- Holds the fixed half of a nine-pole D-sub connection, which mates by itself when a removable tool head slides home.
- Datum: top rear edge of the head's block, in the middle of the plug; Y to the rear, Z up.
- Block: two M3 threads in its top, at X ±5 and Y −16.
- DE-9 plug: faces the rear, centre at Z 24, flange on the plane Y 0. It stands on end: cut-out 11.4 × 20.5 mm, the long side upright; M2.5 screws 12.5 mm above and below its centre, put in from the rear, without loose nuts. Its body reaches 9 mm forward.
- The socket floats, so the plug must stand firm.
- Load: about 30 N along Y at each mating, several times a week.
- 100 a year, indoors.

With no loose nuts allowed, the simplest place for the threads of the plug's screws is the bracket itself. That sets the sheet: 3 mm gives an M2.5 screw more than six turns. It is 5052, laser-cut, bent once, tapped and anodised black.

The foot runs 23 mm forward over the block, and the upright rises 42 mm with its outer face at Y 0. Behind the plug's 9 mm body, the M3 heads at Y −16 stay about 4 mm clear, so a key reaches them from above with the plug in place.

The bracket is 20 mm wide. Beside the cut-out this leaves 4.3 mm on each side. The foot is weakest across its two screw holes, where 13.2 × 3 mm remain. There, 30 N on a 24 mm lever makes 36 MPa, low enough for endless matings.

The foot's holes are 3.4 mm. Their play, 0.2 mm each way, serves to square the plug and to set the upright flush with the block's rear face before the screws are tightened. The socket's float takes up the rest sideways and in height, but nothing along Y.

The part in build123d (millimetres):

```python
"""Plug bracket."""

import math
from build123d import *

UP = (0, 0, 1)
LEFT = (-1, 0, 0)
RIGHT = (1, 0, 0)
FRONT = (0, -1, 0)
REAR = (0, 1, 0)
CLEAR = {2: 2.2, 2.5: 2.9, 3: 3.4, 4: 4.5, 5: 5.5}
SHEET, SHEET_BEND = 2, 2  # defaults of angle_section: thickness, inside radius; this bracket has 3 for both
THICK_SHEET = 3
SHAFT_W = 20
DSUB_Z = 24
DSUB_SCREW = 12.5
DSUB_FOOT = [(-5, -16), (5, -16)]
DSUB_CUT = (11.4, 20.5)


def facing(point, out, along=None):
    """A place on a face whose normal is out."""
    return Location(Plane(origin=point, z_dir=out, x_dir=along or (REAR if out in (LEFT, RIGHT) else RIGHT)))


def front(y):
    return Plane.XZ.offset(-y)


def side(x):
    return Plane.YZ.offset(x)


def on(points, z, datum=(0, 0)):
    """Points of a plan, at a height."""
    return [(datum[0] + x, datum[1] + y, z) for x, y in points]


def outline(plane, *corners):
    """A sketch through corners; a third number rounds a corner."""
    with BuildSketch(plane) as sketch:
        with BuildLine():
            Polyline(*[c[:2] for c in corners], close=True)
        make_face()
        for c in corners:
            if len(c) > 2 and c[2] > 0:
                fillet(sketch.vertices().sort_by_distance((c[0], c[1], 0))[0], c[2])
    return sketch.sketch


def oblong(plane, u0, u1, v0, v1, r=0):
    return outline(plane, (u0, v0, r), (u1, v0, r), (u1, v1, r), (u0, v1, r))


def angle_section(plane, u, v, reach, rise, t=SHEET, r=SHEET_BEND):
    """A bent angle with its heel at u, v; reach and rise are its legs, with their signs."""
    du, dv = math.copysign(t, reach), math.copysign(t, rise)
    return outline(plane, (u, v, r + t), (u + reach, v), (u + reach, v + dv), (u + du, v + dv, r), (u + du, v + rise), (u, v + rise))


def holes(points, out, d, depth, cbore=None, sink=0):
    """Holes into a face, with a counterbore (diameter, depth) or a 90 degree countersink (diameter)."""
    down = (Align.CENTER, Align.CENTER, Align.MAX)
    with Locations(*[facing(p, out) for p in points]):
        Cylinder(d / 2, depth, align=down, mode=Mode.SUBTRACT)
        if cbore:
            Cylinder(cbore[0] / 2, cbore[1], align=down, mode=Mode.SUBTRACT)
        if sink:
            Cone(d / 2, sink / 2, (sink - d) / 2, align=down, mode=Mode.SUBTRACT)


screw_hole = 2.5

t, (w, h) = THICK_SHEET, DSUB_CUT
with BuildPart() as bracket:
    extrude(angle_section(side(-SHAFT_W / 2), 0, 0, -23, DSUB_Z + 18, t, t), SHAFT_W, dir=RIGHT)
    extrude(oblong(front(0), -w / 2, w / 2, DSUB_Z - h / 2, DSUB_Z + h / 2, 1), t, dir=FRONT, mode=Mode.SUBTRACT)
    holes([(0, 0, DSUB_Z + s * DSUB_SCREW) for s in (-1, 1)], REAR, screw_hole, t)
    holes(on(DSUB_FOOT, t), UP, CLEAR[3], t)

result = bracket.part
```
